- One of two toothed discs that form a drive wheel for a pinned track on a toy robot.
- Track: 41 links, pitch 7.6 mm, round two equal wheels 83.6 mm apart. Teeth push on barrels 2.8 mm across, through windows 3.0 mm wide.
- Centre: a hexagonal brass hub, 10 mm across flats, drives this disc.
- The second disc stands 14 mm away on three hexagon spacers with M2.5 threads; the teeth of both must line up.
- Torque 0.095 N m at worst, both ways. Children hold the track while it runs.
- Grit and carpet fluff get in.
- 4,000 a year; no money for tooling.

Two straight runs of 11 pitches leave 41 - 22 = 19 links for the two half turns, so the wheel has 19 teeth and a pitch radius of 23.1 mm. I laser cut it from 2 mm 5052 aluminium, which leaves 1 mm in the link's window.

At stall the track pulls with 95 / 23.1 = 4.1 N, so strength is no issue. Staying engaged is. The teeth stand 3.1 mm above the root, with tips 1.2 mm wide and flanks leaning 17° to let barrels in and out. Each flank ends in a 1.5 mm radius, where the barrel lies, whose own radius is 1.4 mm.

The hexagonal hole is 10.3 mm across flats, so the disc slides off by hand. Three windows save weight and let fluff out.

The spacer holes lie on the spokes, opposite the hexagon's flats. One is at 8.5 mm radius and the others at 9. Nineteen teeth don't repeat over three spokes, so the odd hole stops a fitter from joining the discs a third of a pitch out. It doesn't line the teeth up closely. The 2.7 mm holes leave an M2.5 screw 0.1 mm to each side, so one disc can shift on the other by 0.2 mm at the holes, which is 0.2 x 23.1 / 9 = 0.5 mm at the teeth. So two 7 mm rods, laid across both discs in gaps on roughly opposite sides, must be held pressed in while the screws are tightened. Rods of that size bear on the flanks and clear the root.

The model, in build123d:

```python
"""Inner drive disc."""

import math
from build123d import *

SHEET = 2  # the disc's thickness
PITCH = 7.6
BARREL_R = 1.4
TEETH = 19
TOOTH_ANGLE = 360 / TEETH
PITCH_R = PITCH / 2 / math.sin(math.pi / TEETH)
TIP_R, TIP_W, FLANK_LEAN = 24.8, 1.2, 17
SEAT_R, SEAT_PLAY = 1.5, 0.02  # at the foot of each flank, where a barrel lies
ROOT_R = PITCH_R - BARREL_R - SEAT_PLAY
FLANK_OFFSET = TIP_W / 2 * math.cos(math.radians(FLANK_LEAN)) + TIP_R * math.sin(math.radians(FLANK_LEAN))  # of a flank's line from the axis
SEAT_ANGLE = math.degrees(math.asin((FLANK_OFFSET + SEAT_R) / (ROOT_R + SEAT_R))) - FLANK_LEAN  # from a tooth's middle to its seat
HUB_R, RIM_R, SPOKE_W, HUB_BLEND_R, RIM_BLEND_R = 9, 18, 5.4, 3, 1.5
SPOKE_ANGLES = (90, 210, 330)
SPACER_R = 9
SPACER_RADII = (SPACER_R - 0.5, SPACER_R, SPACER_R)  # the odd one stops two discs from being joined on the wrong spokes, a third of a pitch out
COUPLING_AF = 10
HEX_PLAY = 0.3
BOARD_HOLE_D = 2.7


def sprocket_outline():
    """Teeth, windows and spacer holes, which all discs share. The middle of a gap lies on +y."""
    tip = Vector(TIP_W / 2, TIP_R)
    seat = Vector(0, ROOT_R + SEAT_R).rotate(Axis.Z, -SEAT_ANGLE)
    flank_foot = seat - Vector(SEAT_R, 0).rotate(Axis.Z, FLANK_LEAN)
    seat_foot = Vector(0, ROOT_R).rotate(Axis.Z, -SEAT_ANGLE)
    across = lambda p: Vector(-p.X, p.Y)
    with BuildSketch() as disc:
        with BuildLine():
            for k in range(TEETH):
                turned = lambda p, more=0: p.rotate(Axis.Z, (k + more + 0.5) * TOOTH_ANGLE)
                RadiusArc(turned(seat_foot), turned(flank_foot), SEAT_R)
                Polyline(*map(turned, (flank_foot, tip, across(tip), across(flank_foot))))
                RadiusArc(turned(across(flank_foot)), turned(across(seat_foot)), SEAT_R)
                RadiusArc(turned(across(seat_foot)), turned(seat_foot, 1), -ROOT_R)
        make_face()
        with BuildSketch(mode=Mode.SUBTRACT) as windows:  # three sectors between hub, rim and spokes
            Circle(RIM_R)
            Circle(HUB_R, mode=Mode.SUBTRACT)
            with PolarLocations(RIM_R, len(SPOKE_ANGLES), SPOKE_ANGLES[0]):
                Rectangle(2 * RIM_R, SPOKE_W, mode=Mode.SUBTRACT)
            for ring, blend in ((HUB_R, HUB_BLEND_R), (RIM_R, RIM_BLEND_R)):
                fillet([v for v in windows.vertices() if abs(Vector(v).length - ring) < 0.01], blend)
        with Locations(*[Vector(r, 0).rotate(Axis.Z, angle) for r, angle in zip(SPACER_RADII, SPOKE_ANGLES)]):
            Circle(BOARD_HOLE_D / 2, mode=Mode.SUBTRACT)
    return disc.sketch


with BuildPart() as disc:
    extrude(sprocket_outline(), amount=SHEET)
    with BuildSketch() as socket:  # takes the coupling's torque
        RegularPolygon((COUPLING_AF + HEX_PLAY) / 2, 6, major_radius=False)
        fillet(socket.vertices(), 0.3)
    extrude(amount=SHEET, mode=Mode.SUBTRACT)

result = disc.part
```
